The core of a ten-pole servo rotor is a 35 mm stack of equal sheets. The stack carries the magnets and closes the flux between them. Design the sheet.

What it meets, measured from the axis:
1. A shaft seat of 22.04 mm with one keyway, 4 mm wide, its floor at 8.3 mm. The stack is pressed on.
2. Ten glued magnets, 11.4 mm wide and flat underneath, 3.05 mm thick at the middle. Their outer faces must lie at 22.25 mm. They need locating sideways while the glue sets.

Peak torque is 6 N m and speed 3,000 rpm. The motor starts and stops often, so low inertia helps. The magnets turn with the sheet, so its field is nearly steady. Output is 5,000 motors a year.

A nearly steady field causes little loss, so 0.5 mm M400-50A does the job. Seventy sheets make 35 mm. That is 350,000 a year, which suits a progressive die.

The outline has ten flats at 19.2 mm, which puts the magnets' outer faces at 22.25 mm. Between neighbouring flats stands a nib 0.5 mm high. Each seat is 11.5 mm wide, so a magnet has 0.05 mm of play a side while its glue sets.

The 22 mm bore has 0.04 mm of interference on the shaft. An inward key, 3.88 mm wide, backs it up. At 6 N m it would carry about 610 N over the stack, or roughly 8 MPa.

Five 4.5 mm holes on a 15 mm radius lower the inertia. Each lies under the middle of a magnet, where the flux parts to either side and little runs round the ring. They leave 1.95 mm to the flat and 1.75 mm to the bore.

CAD program (CadQuery, mm):

```python
"""Rotor lamination."""

from math import cos, radians, sin
import cadquery as cq

ROTOR_SHEET = 0.5
POLES = 10
MAGNET_FLAT = 19.2
MAGNET_W = 11.4
NIB_H = 0.5
LIGHTENING_D = 4.5
LIGHTENING_R = 15
CORE_SEAT_D = 22
KEYWAY_W, KEYWAY_FLOOR, KEY_PLAY = 4, 8.3, 0.12


def spun(point, angle):
    """A point turned about the origin."""
    c, s = cos(radians(angle)), sin(radians(angle))
    return (point[0] * c - point[1] * s, point[0] * s + point[1] * c)


def round_of(point, count, start=0):
    """Even copies of a point round the origin."""
    return [spun(point, start + 360 * k / count) for k in range(count)]


def keyed_bore(d):
    """A bore with the key that enters the shaft's keyway."""
    key = (
        cq.Workplane("XY")
        .box(6, KEYWAY_W - KEY_PLAY, ROTOR_SHEET, centered=(False, True, False))
        .edges("|Z")
        .fillet(0.3)
        .translate((KEYWAY_FLOOR + 0.3, 0, 0))
    )
    return cq.Workplane("XY").circle(d / 2).extrude(ROTOR_SHEET).cut(key)


def rotor_corners():
    """Ten flats for the magnets, with a nib between each two."""
    seat, pitch = MAGNET_W / 2 + 0.05, 360 / POLES
    return [spun(p, k * pitch) for k in range(POLES) for p in ((MAGNET_FLAT + NIB_H, -seat), (MAGNET_FLAT, -seat), (MAGNET_FLAT, seat), (MAGNET_FLAT + NIB_H, seat))]


LIGHTENING = round_of((LIGHTENING_R, 0), POLES // 2)

lamination = (
    cq.Workplane("XY")
    .polyline(rotor_corners())
    .close()
    .pushPoints(LIGHTENING)
    .circle(LIGHTENING_D / 2)
    .extrude(ROTOR_SHEET)
    .cut(keyed_bore(CORE_SEAT_D))
)

result = lamination
```
